- Rotary throttle with its knob, set by hand, at the air inlet of a rivet nut gun. It turns the motor down for small nuts.
- Datum: the air axis. Distances run along the spool, towards the knob.
- Block: an 8 mm hole through 16 mm of steel, crossed at its middle by a 5 mm airway.
- Seals: two 6 × 1 mm O-rings, at −4 and 4 mm, which must also hold the setting.
- Stops: a slot in the block allows 90 degrees to a 1.5 mm pin at 7.1 mm. It runs 45 degrees to each side of the airway's grip end; seen from the knob, the low stop is its clockwise end.
- Retaining ring for an 8 mm shaft, 0.8 mm thick, beyond the block's far face.
- The grip's face lies 7.5 mm from the spool's axis.
- Opening: about 0.25 mm² at the low stop, rising gently over the first 40 degrees, then to at least 7 mm².
- The setting must be visible.
- Wet air at up to 6.9 bar. 4,000 a year.

The fine control comes from two cuts in a 7.96 mm shaft. A notch 4.5 mm wide removes one side to 0.8 mm past the centre. At the low stop the part left standing covers the airway, except for a 0.7 mm slit. The slit is cut off-centre, so it deepens as the spool turns. After about 40 degrees the notch's edge reaches the airway, and at 90 degrees some 13 mm² is open.

The O-rings sit in 6.25 mm grooves, squeezed 12%. That seals, and their drag holds the setting. Both seal on the same diameter, so air does not push the spool out.

The knob is 11.5 mm across, 1.75 mm clear of the grip, with 30 twisted grooves for the fingers and a line on its face to show the setting. A cross hole just under it takes the stop pin, and a groove at the far end the retaining ring.

Loads are small, so I turn and mill it from 6061 aluminium. Anodising protects it from the wet air, and its blue marks the control.

The part in CadQuery (millimetres):

```python
"""Regulator spool."""

import cadquery as cq

BARREL_D = 45
PLAY = 0.04
SPOOL_SEAL_CORD, SPOOL_SEAL_ROOT, SPOOL_SEALS_AT = 1, 6.25, (-4, 4)
BLOCK_AF = 16
SPOOL_D = 8
SPOOL_TAIL = 2.3
KNOB_D = 11.5
KNOB_LENGTH = 5.5
KNURLS, KNURL_DEPTH, KNURL_TWIST = 30, 0.2, 30
NOTCH_W = 4.5
NOTCH_FLOOR = 0.8
SLIT_W = 0.7
SLIT_R = 2.5
SLIT_OFFSET = 2.2
STOP_PIN_D = 1.5
STOP_PIN_AT = 7.1
STOP_START = 45
INDEX_W = 0.8
INDEX_DEPTH = 0.3
SPOOL_CLIP_GROOVE_D, SPOOL_CLIP_GROOVE_W = 7.6, 0.9


def seal_groove(cord, root, at):
    """Root diameter and both flanks of an O-ring's groove."""
    half = 1.3 * cord / 2
    return root, at - half, at + half


def rod(d, start, end, edge=0.3):
    """The outline of a plain round with broken edges."""
    return [(d - 2 * edge, start), (d, start + edge), (d, end - edge), (d - 2 * edge, end)]


def turn(outline):
    rows = [(0, outline[0][1]), *outline, (0, outline[-1][1])]
    return (
        cq.Workplane("XZ")
        .polyline([(d / 2, z) for d, z in rows])
        .close()
        .revolve(360, (0, 0, 0), (0, 1, 0))
    )


def ring(outside, inside, length, start=0):
    return (
        cq.Workplane("XY", origin=(0, 0, start))
        .circle(outside / 2)
        .circle(inside / 2)
        .extrude(length)
    )


SPOOL_END, KNOB_END = -BLOCK_AF / 2 - SPOOL_TAIL, BLOCK_AF / 2 + KNOB_LENGTH
SPOOL = [*rod(SPOOL_D - PLAY, SPOOL_END, 0)[:2], (SPOOL_D - PLAY, BLOCK_AF / 2 + 0.1), *rod(KNOB_D, BLOCK_AF / 2 + 0.1, KNOB_END, 0.5)]
SPOOL_GROOVES = [
    (SPOOL_CLIP_GROOVE_D, -BLOCK_AF / 2 - SPOOL_CLIP_GROOVE_W, -BLOCK_AF / 2),
    *[seal_groove(SPOOL_SEAL_CORD, SPOOL_SEAL_ROOT, z) for z in SPOOL_SEALS_AT],
]

spool = turn(SPOOL)
for d, start, end in SPOOL_GROOVES:
    spool = spool.cut(ring(d + 10, d, end - start, start))

notch = cq.Workplane("XY").box(KNOB_D, KNOB_D, NOTCH_W).translate((0, NOTCH_FLOOR - KNOB_D / 2, 0))
slit = ring(2 * SPOOL_D, 2 * SLIT_R, SLIT_W, -SLIT_W / 2).translate((0, SLIT_OFFSET, 0))
stop_hole = (
    cq.Workplane("XZ", origin=(0, 0, STOP_PIN_AT))
    .circle(STOP_PIN_D / 2)
    .extrude(BARREL_D / 2, both=True)
    .rotate((0, 0, 0), (0, 0, 1), STOP_START - 90)
)
index = (
    cq.Workplane("XY", origin=(0, KNOB_D / 2, KNOB_END))
    .slot2D(KNOB_D + INDEX_W, INDEX_W, 90)
    .extrude(-INDEX_DEPTH)
)
spool = spool.cut(notch).cut(slit).cut(stop_hole).cut(index)

vee = (
    cq.Workplane("XY", origin=(0, 0, BLOCK_AF / 2))
    .moveTo(KNOB_D / 2 + KNURL_DEPTH, 0)
    .polygon(4, 4 * KNURL_DEPTH)
    .twistExtrude(KNOB_LENGTH, KNURL_TWIST)
)
knurls = (
    cq.Workplane("XY")
    .polarArray(0, 0, 360, KNURLS)
    .eachpoint(lambda loc: vee.val().moved(loc))
)
spool = spool.cut(knurls)

result = spool
```
